- Limits a valve's stem to a quarter turn, clockwise to shut, within 5° at each end.
- Datum: stem axis; x along the pipe, y across it.
- Stem: 24.9 round with two flats 16.9 apart, parallel to x when open.
- Fixed stops: two M12 hexagon nuts, 18 across flats, at y = ±36. They may end up at any angle.
- Height available: 3.3 mm, between the foot of the stem's flats and a retaining ring.
- Load: 100 N·m against either nut, by hand, repeatedly.
- Must slip over the stem from above; painted surroundings, plant air.
- 1,000 a year.

A flat plate fits the 3.3 mm gap, so it is laser-cut from 3 mm sheet. The contact is 32 mm from the axis: 100 N·m / 32 mm = 3.1 kN on a 3 mm edge. Mild steel would dent there, so I use 450 HB wear steel.

Seen from the stem, a nut's corner lies 16.3° off the nut's own centre. Two radial edges 57.4° apart therefore leave 90° of travel between nuts that stand 180° apart. The edges end in two rounded fingers reaching about 52 mm, past the nuts' centres. They spring from a 42 mm hub with 10 mm root radii.

The hole is 25.2 mm with flats 17.2 mm apart. Its 0.3 mm of play lets the painted plate slip on and costs about 0.9° at each end. A nut left at another angle adds up to 2°, which still keeps within 5°.

The plate also fits upside down, and the valve then shuts anticlockwise. So an arrow, 12 mm long and 8 mm wide, is cut right through between the fingers, where paint can't hide it. With the right face up it points clockwise, the way to shut; upside down it points anticlockwise. The arrow shows a wrong fit but doesn't bar it, so the fitter also tries the turn, clockwise from open to shut, before the retaining ring goes on.

The part in FreeCAD (millimetres):

```python
"""Stop plate. Keyed on the flats; one finger stops the valve open, the other shut."""

import FreeCAD as App
import Part
from FreeCAD import Vector
from math import atan2, cos, degrees, hypot, radians, sin, tan

NUT_AF = 18
PLAY = 0.1
STEM_D = 25
FLATS = 17  # nominal; the stem's own flats are PLAY closer together
EAR_Y = 36
STOP_T = 3
STOP_HUB = 42
FINGER_L = 52
FINGER_R = 4
STOP_NOTCH = 39
STOP_ROOT, TRAVEL = 10, 90
ARROW_X, ARROW_L, ARROW_W = 32, 12, 8
STOP_HALF = TRAVEL / 2 - degrees(atan2(NUT_AF / 2, EAR_Y - NUT_AF / 2 * tan(radians(30))))


def polar(r, angle):
    return Vector(r * cos(radians(angle)), r * sin(radians(angle)), 0)


def mirrored(p):
    return Vector(p.x, -p.y, 0)


# Fingers, drawn about +X
centre = Vector(0, 0, 0)
edge_end = polar(FINGER_L - FINGER_R, STOP_HALF)
tip_centre = edge_end + polar(FINGER_R, STOP_HALF - 90)
tip_mid = tip_centre + polar(FINGER_R, STOP_HALF + 90 - 165 / 2)
tip_end = tip_centre + polar(FINGER_R, STOP_HALF + 90 - 165)

outline = Part.Wire([
    Part.makeLine(centre, edge_end),
    Part.Arc(edge_end, tip_mid, tip_end).toShape(),
    Part.Arc(tip_end, Vector(STOP_NOTCH, 0, 0), mirrored(tip_end)).toShape(),
    Part.Arc(mirrored(tip_end), mirrored(tip_mid), mirrored(edge_end)).toShape(),
    Part.makeLine(mirrored(edge_end), centre),
])
fingers = Part.Face(outline).extrude(Vector(0, 0, STOP_T))

hub = Part.makeCylinder(STOP_HUB / 2, STOP_T)
plate = hub.fuse(fingers).removeSplitter()

# Upright edges where the fingers leave the hub
roots = [
    e for e in plate.Edges
    if abs(e.CenterOfMass.z - STOP_T / 2) < 1e-3
    and abs(hypot(e.CenterOfMass.x, e.CenterOfMass.y) - STOP_HUB / 2) < 1e-3
]
plate = plate.makeFillet(STOP_ROOT, roots)

# Arrow cut through between the fingers; seen from above it points clockwise, the way to shut
arrow = Part.Face(Part.makePolygon([
    Vector(ARROW_X, -ARROW_L / 2, 0),
    Vector(ARROW_X + ARROW_W / 2, ARROW_L / 2, 0),
    Vector(ARROW_X - ARROW_W / 2, ARROW_L / 2, 0),
    Vector(ARROW_X, -ARROW_L / 2, 0),
]))
plate = plate.cut(arrow.extrude(Vector(0, 0, STOP_T)))
plate = plate.rotated(Vector(0, 0, 0), Vector(0, 0, 1), 180 + TRAVEL / 2)

# Bore with two flats
width = FLATS + 2 * PLAY
bore = Part.makeCylinder(STEM_D / 2 + PLAY, STOP_T).common(
    Part.makeBox(2 * STEM_D, width, STOP_T, Vector(-STEM_D, -width / 2, 0))
)

result = plate.cut(bore)
Part.show(result)
```
